In a small servo motor, the front bearing must fix the rotor lengthwise in both directions, also when the aluminium housing is at 100 °C. The bearing's outer ring is 47 mm across and stands 2 mm proud of a flat floor in the housing, which is the datum; this floor is 65 mm across and sunk 2 mm into the wall round it. The bearing is pressed in: its seat is 0.02 mm tight when cold. Four M3 threads lie in that floor on a circle of 56 mm. A 28 mm shaft turns in the middle. The windings leave 80 mm across, and the rotor begins 15 mm above the floor. End loads are about 65 N from a spring, plus the rotor's weight. One goes into each of 600 motors a year.

Warmed by 80 K, the aluminium seat grows about 0.036 mm more than the steel ring, so the 0.02 mm of press is lost and the bearing could creep. A screwed ring has to hold it.

The ring is turned from C45 bar and parted off, 63 mm across. A lip 4 mm thick reaches in to 39 mm and presses on the bearing's outer ring only, well clear of the shaft. A recess of 47.1 mm fits over the proud part of the bearing and centres the piece, so the four 3.4 mm holes can be plain clearance holes.

Its foot ends 0.2 mm above the housing's floor. Without that gap the screws could clamp the housing and leave the bearing loose. The top is 6 mm over the floor; with 3 mm screw heads, 6 mm remain to the rotor.

The part in CadQuery (millimetres):

```python
"""Wrist bearing retainer. The housing's floor lies at z = 24, and the rotor is toward +z."""

import cadquery as cq

CLEARANCE = {3: 3.4, 4: 4.5, 5: 5.5, 6: 6.6, 8: 9, 10: 11, 12: 13.5, 16: 17.5, 20: 22}

front = (20, 47, 14)
retainer = (63, 56, 3)

MOTOR_WALL = 26
RETAINER_FLOOR = MOTOR_WALL - 2
RETAINER_TOP = MOTOR_WALL + 4
RETAINER_GAP = 0.2

pilot, outside, foot = front[1] / 2 + 0.05, retainer[0] / 2, RETAINER_FLOOR + RETAINER_GAP
bore = front[1] / 2 - 4

retainer_profile = [
    (bore, MOTOR_WALL),
    (pilot, MOTOR_WALL),
    (pilot, foot + 0.4),
    (pilot + 0.4, foot),
    (outside, foot),
    (outside, RETAINER_TOP - 0.4),
    (outside - 0.4, RETAINER_TOP),
    (bore, RETAINER_TOP),
]

result = (
    cq.Workplane("XZ")
    .polyline(retainer_profile)
    .close()
    .revolve(360, (0, 0, 0), (0, 1, 0))
    .faces(">Z")
    .workplane(origin=(0, 0, RETAINER_TOP))
    .polarArray(retainer[1] / 2, 45, 360, 4)
    .hole(CLEARANCE[retainer[2]])
)
```
